A plotter's pen arm swings on two small ball bearings. This part carries them on a printed plastic plate, and any play here is magnified several times at the pen's tip.

Distances are from the plate's seat, a flat 10.2 mm across with a 3.4 mm hole:

- An M3 screw through the middle clamps everything at 0.5 N m. The plastic should see no more than 15 MPa.
- The bearings have a 5 mm bore and inner rings 6 mm across. The first must rest at 6.2; the second ends at 15.2.
- A spring washer, squeezed to 0.5 mm between the second bearing and the screw's washer, pushes the inner rings together. They must be free to slide.
- A torsion spring of 6.3 mm inside diameter surrounds the part between seat and first bearing, from 2.15 to 5.65.

The swing is a few degrees, many times a page. 200 a year.

The inner rings have to slide yet not rattle, which asks for a journal about 0.01 mm under 5 mm. Printing can't hold that, so the sleeve is turned from C360 brass, which cuts freely. Journal, neck, flange and bore come from one chucking and so run true.

The journal is 4.99 mm to h6. It ends at 15.7, which is 15.2 plus the 0.5 mm that the spring washer needs. The screw's washer stops on the sleeve's end, so the preload doesn't depend on how hard the screw is driven.

The first bearing rests on a shoulder at 6.2. The neck behind it is 5.8 mm: smaller than the 6 mm inner ring, so it touches nothing that turns, and 0.25 mm clear of the spring all round.

At 0.5 N m an M3 screw pulls with about 830 N. A flange 10 mm across and 2 thick, with a 0.3 mm chamfer, spreads that over 60 mm²: 14 MPa. The bore is 3.2 mm.

The model, in CadQuery:

```python
"""Pivot sleeve. Stands on its flange, which spreads the pivot screw's pull over the plate; the rear bearing lies against its shoulder."""

import cadquery as cq

BOSS_H = 3.6
ARM_GAP = 0.6
BEARING_MF85 = (5, 8, 2.5, 6)
SLEEVE_PLAY = 0.01  # the inner rings slide on the journal, so that the spring washer can move them
SLEEVE_D, SLEEVE_BORE, SLEEVE_CHAMFER, SLEEVE_NECK_D, SLEEVE_FLANGE_D, SLEEVE_FLANGE_T = BEARING_MF85[0] - SLEEVE_PLAY, 3.2, 0.3, 5.8, 10, 2
WAVE_FITTED = 0.5
ARM_W = 11
SLEEVE_L = BOSS_H + ARM_GAP + ARM_W + WAVE_FITTED
SPRING_ROOM = 2
SLEEVE_SHOULDER = BOSS_H + ARM_GAP + SPRING_ROOM

sleeve = (
    cq.Workplane("XY")
    .circle(SLEEVE_FLANGE_D / 2)
    .extrude(SLEEVE_FLANGE_T)
    .faces(">Z")
    .workplane()
    .circle(SLEEVE_NECK_D / 2)
    .extrude(SLEEVE_SHOULDER - SLEEVE_FLANGE_T)
    .faces(">Z")
    .workplane()
    .circle(SLEEVE_D / 2)
    .extrude(SLEEVE_L - SLEEVE_SHOULDER)
    .faces("<Z or >Z")
    .edges()
    .chamfer(SLEEVE_CHAMFER)
    .faces(">Z")
    .workplane()
    .hole(SLEEVE_BORE)
)

result = sleeve
```
